A thin steel band seals the slot of a linear axis and is lifted over the moving slide. This part carries the band on one side of the hump. Lengths are from the slide's centre, heights from the flat seat on the slide.
- The seat is free from 5.9 to 17.3 long, between metal bars 28.3 apart with 0.7 mm blends at their feet.
- It has two round holes at length 10: 6 mm across at −10 and 7 mm across at +10. Both go through a plate about 1.9 thick. The fixed profile passes 2.5 below the seat, so the part must end above that.
- The band is 27 wide. Its underside is 2.7 high at length 1. From there it falls on a 60 mm radius until it slopes at 14°.
- The band presses with about 1 N and slides at up to 0.6 m/s, for 4,000 km, without lubrication.
- The band and a cap above keep the part from lifting.
- It must not go in the wrong way round.
- 12,000 are needed each year.

A dry steel band running for thousands of kilometres calls for a low-friction plastic, so the shoe is moulded in acetal. At 1 N the wear surface needs no insert.

Its top follows the band's own 60 mm radius, from length 6.3 to the point where the slope reaches 14°. The band is supported along a curve and is never bent over an edge. Both ends of the curve are rounded by 0.4 mm. The shoe is about 2.5 mm thick at the inner end and 0.9 mm at the outer, and as wide as the band.

Two pegs, 5.8 and 6.8 mm across, enter the 6 and 7 mm holes. The thick one can't enter the small hole, so the slope always faces outward. They are 1.9 mm long and need no snap, since the band and cap hold the shoe down. The pegs are hollow, with walls from 1.2 mm, to avoid sink marks in the running surface above them.

The part in OpenSCAD (millimetres):

```openscad
// Band deflector. The shoe on which the band slides over the slide; a thick and a thin peg locate it in two holes in the slide, and band and cap keep it there.
// x = 0 is the slide's centre; z counts from the base of the linear axis, so the seat on the slide lies at z = 46.9.

$fn = 96;
eps = 0.01;

CORE_DRAFT = 3;  // faces that shrink on to the die
EDGE = 0.3;
BLOCK_PITCH = 20;
BLOCK_SCREWS = [for (a = [-1, 1], b = [-1, 1]) [a, b] * BLOCK_PITCH / 2];
SHOE_Z = 46.9;
WELL_D = 6;
KEY_WELL_D = 7;  // two of the slide's four holes are wider, one for each deflector, so it goes in one way only
BAND_W = 27;
BAND_R = 60;
BAND_ANGLE = 14;
CREST_Z = 49.6;
CREST_L = 2;
SHOE_FROM = 6.3;  // band deflector
SHOE_NOSE_R = 0.4;
PEG_PLAY = 0.2;
PEG_L = 1.9;
PEG_WALL = 1.2;

ARC_STEPS = 20;

// [x, z] on the bend that leaves the crest.
function on_crest(angle) =
    [CREST_L / 2 + BAND_R * sin(angle), CREST_Z - BAND_R + BAND_R * cos(angle)];

start = asin((SHOE_FROM - CREST_L / 2) / BAND_R);
top = [for (i = [0 : ARC_STEPS]) on_crest(start + (BAND_ANGLE - start) * i / ARC_STEPS)];
feet = [[top[ARC_STEPS].x + 0.1, SHOE_Z], [SHOE_FROM - 0.1, SHOE_Z]];

// The upper corners are rounded, the feet stay sharp.
module shoe_profile() {
    hull() {
        offset(r = SHOE_NOSE_R) offset(delta = -SHOE_NOSE_R)
            polygon(concat(top, feet));
        polygon(concat([top[ARC_STEPS / 2]], feet));
    }
}

// A hollow peg that hangs from the seat into a well of the slide.
module peg(well_d) {
    peg = (well_d - PEG_PLAY) / 2;
    tip = SHOE_Z - PEG_L;
    root = peg - PEG_WALL - PEG_L * tan(CORE_DRAFT);
    rotate_extrude()
        polygon([
            [peg - PEG_WALL, tip],
            [peg - EDGE, tip],
            [peg, tip + EDGE],
            [peg, SHOE_Z + eps],
            [root, SHOE_Z + eps],
            [root, SHOE_Z]
        ]);
}

union() {
    rotate([90, 0, 0])
        linear_extrude(BAND_W, center = true)
            shoe_profile();
    translate(BLOCK_SCREWS[2]) peg(WELL_D);
    translate(BLOCK_SCREWS[3]) peg(KEY_WELL_D);
}
```
